Under the plastic roof of a delivery robot, this part ties the touch screen above to the metal deck below, so that the roof carries none of its load; 200 a year. From the deck's top face and the robot's centre line, the roof's inside lies 75 mm up, the screen housing is screwed down through it with M4 at x ±85 in two rows 22 mm apart, the deck has 4.5 mm holes at x ±122 in the same two rows, reached only from below, and the display's lead with its plug passes midway between them all. A person may push with 50 N, from the front or the side, 172 mm above the deck.

A bridge with two feet does this in one strip: 3 mm 5052, laser cut and bent four times into a hat, 38 mm deep and 75 high, so that its top touches the roof's inside.

Pressed-in M4 nuts serve both ends, because neither side can be reached with a spanner once the roof is on. The screen's screws come from above and the deck's from below.

A push from the side bends the legs. Each leg takes 25 N over a free height of about 72 mm. Held at both ends it sees 0.9 N m, and 38 × 3 mm of sheet then bears 16 MPa, well within 5052-H32. From the front, the legs stand edge-on to the push and are much stiffer; 50 N × 172 mm = 8.6 N m pulls on the front screws with about 195 N each. This is the worst case, and it sets the sheet's thickness, because the deck's screws sit 14 mm beside the legs: 195 N × 14 mm = 2.7 N m on the front half of a foot, which is 19 mm wide. In 2 mm sheet that would make about 215 MPa, and 5052-H32 yields at 193 MPa, so the feet could stay bent after such a push. In 3 mm sheet it makes 96 MPa, half the yield.

A 22 mm hole in the middle of the top lets the display's plug through.

CAD program (build123d, mm):

```python
"""Screen stand, as it stands in the robot: z = 0 is the floor, the deck's top face lies at z = 965, and the front is toward -y."""

import functools
import math
from build123d import *

WALL = 3                      # formed ABS
MID_Z = 648
ROOF_Z = 1043
DECK_T, DECK_RISE = 3, 314                    # the deck's thickness, and the height of its underside above MID_Z
TOP_DECK = MID_Z + DECK_RISE
STAND_SCREWS = [(x, y) for x in (-85, 85) for y in (-160, -138)]
STAND_X, STAND_T, SCREEN_LEAD = 122, 3, (0, -149)     # in 2 mm sheet the feet would yield under a push from the front
STAND_FEET = [(side * STAND_X, y) for side in (-1, 1) for _, y in STAND_SCREWS[:2]]


def bent_section(points, thickness, plane):
    """The section of a bent sheet from the corners of its middle line; the inside radius is one thickness."""
    line = [Vector(*p) for p in points]
    normals = [(b - a).normalized().rotate(Axis.Z, 90) for a, b in zip(line, line[1:])]
    mitres = [(a + b) / (1 + a.dot(b)) * thickness / 2 for a, b in zip([normals[0], *normals], [*normals, normals[-1]])]
    with BuildSketch(plane) as section:
        Polygon(*[p + m for p, m in zip(line, mitres)], *[p - m for p, m in zip(line, mitres)][::-1], align=None)
        for corner, mitre, before, after in zip(line[1:-1], mitres[1:-1], normals, normals[1:]):
            inward = math.copysign(1, before.cross(after).Z)
            fillet(section.vertices().sort_by_distance(corner + mitre * inward)[0], thickness)
            fillet(section.vertices().sort_by_distance(corner - mitre * inward)[0], 2 * thickness)
    return section.sketch


def hole_pattern(holes, plane=Plane.XY):
    """Circles from {diameter: places}."""
    with BuildSketch(plane) as pattern:
        for d, places in holes.items():
            with Locations(*places):
                Circle(d / 2)
    return pattern.sketch


CLINCH_HOLE = {4: 5.4, 5: 6.4}


@functools.cache
def make_screen_stand():
    x, foot, top = STAND_X - 14, TOP_DECK + DECK_T + STAND_T / 2, ROOF_Z - WALL - STAND_T / 2
    section = ((-x - 24, foot), (-x, foot), (-x, top), (x, top), (x, foot), (x + 24, foot))
    with BuildPart() as stand:
        extrude(bent_section(section, STAND_T, Plane.XZ.offset(-SCREEN_LEAD[1])), 19, both=True)
        extrude(hole_pattern({CLINCH_HOLE[4]: STAND_FEET + STAND_SCREWS, 22: [SCREEN_LEAD]}), ROOF_Z, mode=Mode.SUBTRACT)
    return stand.part


result = make_screen_stand()
```
